The legs of a spraying drone splay outward by 20°, so a hard landing pushes them apart. Two bars, one at the front legs and one at the rear, tie left to right.

At the bar's level the leg axes are 366 mm apart. On each leg a clamped tee offers a socket for an 18 mm round bar. The socket's stop is 17 mm from the leg's axis, and a horizontal M4 bolt crosses it at 29 mm.

The bars also carry the valve plate, with the tank coupling, flow meter and manifold, held on each bar by two upright M4 bolts 9 mm either side of the middle.

Take 111 N of pull per bar from a landing at three times the weight. The bar gets wet with fertiliser. Make 4,000 a year, and keep it light.

A straight tie with four cross holes needs no tool beyond a saw stop and a drill jig. I take 6061-T6 tube, 18 mm outside with a 1.5 mm wall, and anodise it against the fertiliser.

The length is 331 mm, which leaves 0.5 mm at each socket's stop so the bar never holds the tees apart.

Horizontal 4.5 mm holes lie 154 mm either side of the middle, on the tees' bolts, 11.5 mm from centre to tube end, which leaves 9.25 mm of tube beyond them. The 111 N pull bears on two walls: 111 / (2 × 4 × 1.5) = 9 MPa.

Two upright 4.5 mm holes at ±9 mm take the valve plate. They are square to the end holes, so one jig must set both directions.

The model, in OpenSCAD:

```openscad
// Crossbar. It lies along z here, with its middle at z = 0; on the drone x is upright and y points fore and aft.

$fn = 96;

SKID_X = 211;
SKID_Z = 20;
SPLAY = 20;
TUBE_WALL = 1.5;
CROSSBAR_Z = 97;
CROSSBAR_D = 18;
TEE_STOP = 17;
TEE_BOLT = 29;
VALVE_BOLT_X = [-9, 9];
CLEAR = 4.5;
eps = 0.01;

CROSSBAR_AT = (CROSSBAR_Z - SKID_Z) / cos(SPLAY);
CROSSBAR_HALF = SKID_X - CROSSBAR_AT * sin(SPLAY);

module tube(d, start, end, along_x = [], along_y = [], wall = TUBE_WALL, hole = CLEAR) {
    difference() {
        translate([0, 0, start])
            cylinder(d = d, h = end - start);
        translate([0, 0, start - eps])
            cylinder(d = d - 2 * wall, h = end - start + 2 * eps);
        for (z = along_x)
            translate([0, 0, z])
                rotate([0, 90, 0])
                    cylinder(d = hole, h = 2 * d, center = true);
        for (z = along_y)
            translate([0, 0, z])
                rotate([90, 0, 0])
                    cylinder(d = hole, h = 2 * d, center = true);
    }
}

tube(CROSSBAR_D, TEE_STOP + 0.5 - CROSSBAR_HALF, CROSSBAR_HALF - TEE_STOP - 0.5,
     VALVE_BOLT_X, [TEE_BOLT - CROSSBAR_HALF, CROSSBAR_HALF - TEE_BOLT]);
```
